- Leads a servo's cable through its case wall, keeps water out and takes tugs on the cable.
- Datum: the cable's axis where it leaves the wall's outer face; x outward, z up.
- Wall: aluminium, 1.6 mm thick, flat outside but for a groove 1 mm wide and 0.4 mm deep that crosses the window. Window 6.2 mm wide, 2.8 mm high, corners R0.8.
- Cable: flat, three PVC-insulated cores of 1.25 mm side by side.
- Inside, the room's end wall is flat in the middle and curves toward its corners. A cover's lip stands below z -1.55, and a plastic shelf begins at x -5.2.
- Outside, the mount leaves a gap 8 mm wide.
- Fitted from inside, with the cable already in it.
- Mud, rain, immersion; air at -10 to 60 C. The motor's heat can bring the wall to nearly 100 C, where the controller cuts the current back.
- 5,000 a year.

The piece has to seal on the cable and in the window, and bend with the cable. TPU moulded straight on to the lead bonds to its insulation, which closes the path along the cores. With the wall at nearly 100 C a common TPU softens and its squeeze fades, so both the TPU and the cable's PVC must be grades rated for 105 C. That rating covers ageing, not squeeze, so the TPU must also be chosen for a low compression set at 100 C. Whether the window then stays tight is open: keep a fitted piece at 100 C for a week, let it cool, and hold it 1 m under water for half an hour.

The neck is 0.12 mm larger than the window on every side, so the wall squeezes it. Inside stands a flange, 9.6 x 4.8 mm and 1.2 mm thick. It bears on the wall when the cable is pulled, and its back follows the curve of the room. Its lower edge is at z -1.5, just above the cover's lip, so most of its height lies above the cable.

Outside, a taper runs from 6.8 x 3.6 mm to 5 x 2.4 mm over 5.3 mm, which eases the bend. Its slim end starts through the window from inside. Its root is wider than the window, so it snaps out and keeps the piece from slipping back in.

CAD program (CadQuery, mm):

```python
"""Strain relief. Moulded on to the lead, and drawn through its window from inside until the taper snaps out; the flange takes a tug.
Its origin lies on the case's end face, and the lead runs along X."""

import cadquery as cq

LENGTH = 40
LEAD_Z, RELIEF_L, RELIEF_ROOT, RELIEF_TIP, RELIEF_R = 8.9, 5.3, (6.8, 3.6), (5, 2.4), 0.3
ROOM_L, ROOM_W, ROOM_CORNER, ROOM_R = 36.8, 17.5, 5.3, 3.2
WINDOW, WINDOW_R, RELIEF_SQUEEZE = (6.2, 2.8), 0.8, 0.12
RELIEF_FLANGE_W, RELIEF_FLANGE_T, RELIEF_FLANGE_Z = 9.6, 1.2, (7.4, 12.2)
LEAD_WIRE_D = 1.25


def rounded_rect(width, height, radius):
    return cq.Sketch().rect(width, height).vertices().fillet(radius).reset()


def room_plan(grow=0):
    """The room inside all three case pieces; its cut corners leave metal for the screws."""
    return (
        cq.Sketch()
        .rect(ROOM_L + 2 * grow, ROOM_W + 2 * grow)
        .vertices()
        .chamfer(ROOM_CORNER + grow * (2 - 2 ** 0.5))
        .reset()
        .vertices()
        .fillet(ROOM_R + grow)
        .reset()
    )


def window_plan(grow=0):
    return rounded_rect(WINDOW[0] + 2 * grow, WINDOW[1] + 2 * grow, WINDOW_R + grow)


def lead_slot():
    """The section of the three-core ribbon."""
    return (
        cq.Sketch()
        .rect(2 * LEAD_WIRE_D, LEAD_WIRE_D / 2)
        .rarray(LEAD_WIRE_D, 1, 3, 1)
        .circle(LEAD_WIRE_D / 2)
        .reset()
        .clean()
    )


low, high = (z - LEAD_Z for z in RELIEF_FLANGE_Z)

taper = (
    cq.Workplane("YZ")
    .placeSketch(
        rounded_rect(*RELIEF_ROOT, RELIEF_R),
        rounded_rect(*RELIEF_TIP, RELIEF_R).moved(cq.Location(cq.Vector(0, 0, RELIEF_L))),
    )
    .loft()
)
neck = (
    cq.Workplane("YZ")
    .placeSketch(window_plan(RELIEF_SQUEEZE))
    .extrude((ROOM_L - LENGTH - RELIEF_FLANGE_T) / 2)
)

room = cq.Workplane("XY", origin=(-LENGTH / 2, 0, low))
flange = (
    room.placeSketch(room_plan())
    .extrude(high - low)
    .cut(room.placeSketch(room_plan(-RELIEF_FLANGE_T)).extrude(high - low, combine=False))
    .intersect(
        cq.Workplane("XY", origin=(0, 0, low))
        .box(LENGTH / 2, RELIEF_FLANGE_W, high - low, centered=(True, True, False))
    )
)

lead = cq.Workplane("YZ").placeSketch(lead_slot()).extrude(10, both=True)

result = taper.union(neck).union(flange).cut(lead)
```
